In the spindle lock of a dividing head, a hand-turned M12 steel screw pushes a shoe inward with 6.5 kN, and this part takes the reaction into the iron housing. The housing has an M24 x 1.5 thread, 14 mm deep, below a flat seat 31 mm across; heights count from that seat. The shoe's end lies 13.8 mm below it when the lock is free. A hub on the screw turns above the seat, with its underside at 5.1 mm when free and 4.8 mm when locked. The lock is worked at every cut, with little oil, and 600 of these parts are needed a year.

The screw is turned under load thousands of times, so its thread needs a partner that doesn't seize on steel. Phosphor bronze does that, and makes the nut the part to replace when the thread wears.

Length is limited at both ends. The body goes 12 mm into the housing and stays 1.8 mm clear of the shoe. The head is 4 mm thick and stays 0.8 mm below the hub when locked. The M12 thread runs through all 16 mm, about nine turns, and carries 6,500 N / 295 mm² = 22 MPa.

The 30 mm head fits the 31 mm seat and sets the depth, with a 3 mm relief above the outer thread. Under load, the M24 thread has twice the friction radius of the M12, so the screw doesn't carry the nut round.

It is turned from bar. Two 4 mm holes on a 20 mm circle take a pin spanner.

The part in OpenSCAD (millimetres):

```openscad
// Brake nut.

$fn = 96;

THREAD_RELIEF = 3;
BOSS_END = 166;
PLUNGER_L = 64;
NOSE_AT = 82;
STROKE = 8;
CAP_D = 30;
CAP_THREAD = 24;
CAP_HOLES = 20;
CAP_HOLE_D = 4;
CAP_HOLE_DEPTH = 3;
CAP_L = BOSS_END - NOSE_AT - PLUNGER_L - STROKE;
NUT_T = 4;
BRAKE_THREAD = 12;
THREAD_CHAMFER = 1.2;
HEAD_CHAMFER = 1;
eps = 0.01;

module blind_hole(d, depth) {
    translate([0, 0, -depth])
        cylinder(d = d, h = depth + eps);
}

module plug_section(head) {
    root = CAP_THREAD / 2 - 1.2;
    polygon([
        [0, -CAP_L],
        [CAP_THREAD / 2 - THREAD_CHAMFER, -CAP_L],
        [CAP_THREAD / 2, -CAP_L + THREAD_CHAMFER],
        [CAP_THREAD / 2, -THREAD_RELIEF],
        [root, -THREAD_RELIEF],
        [root, 0],
        [CAP_D / 2, 0],
        [CAP_D / 2, head - HEAD_CHAMFER],
        [CAP_D / 2 - HEAD_CHAMFER, head],
        [0, head]
    ]);
}

// A screwed plug with holes for a pin spanner.
module plug(head) {
    difference() {
        rotate_extrude()
            plug_section(head);
        for (a = [0, 180])
            rotate([0, 0, a])
                translate([CAP_HOLES / 2, 0, head])
                    blind_hole(CAP_HOLE_D, CAP_HOLE_DEPTH);
    }
}

difference() {
    plug(NUT_T);
    translate([0, 0, -CAP_L - eps])
        cylinder(d = BRAKE_THREAD, h = CAP_L + NUT_T + 2 * eps);
}
```
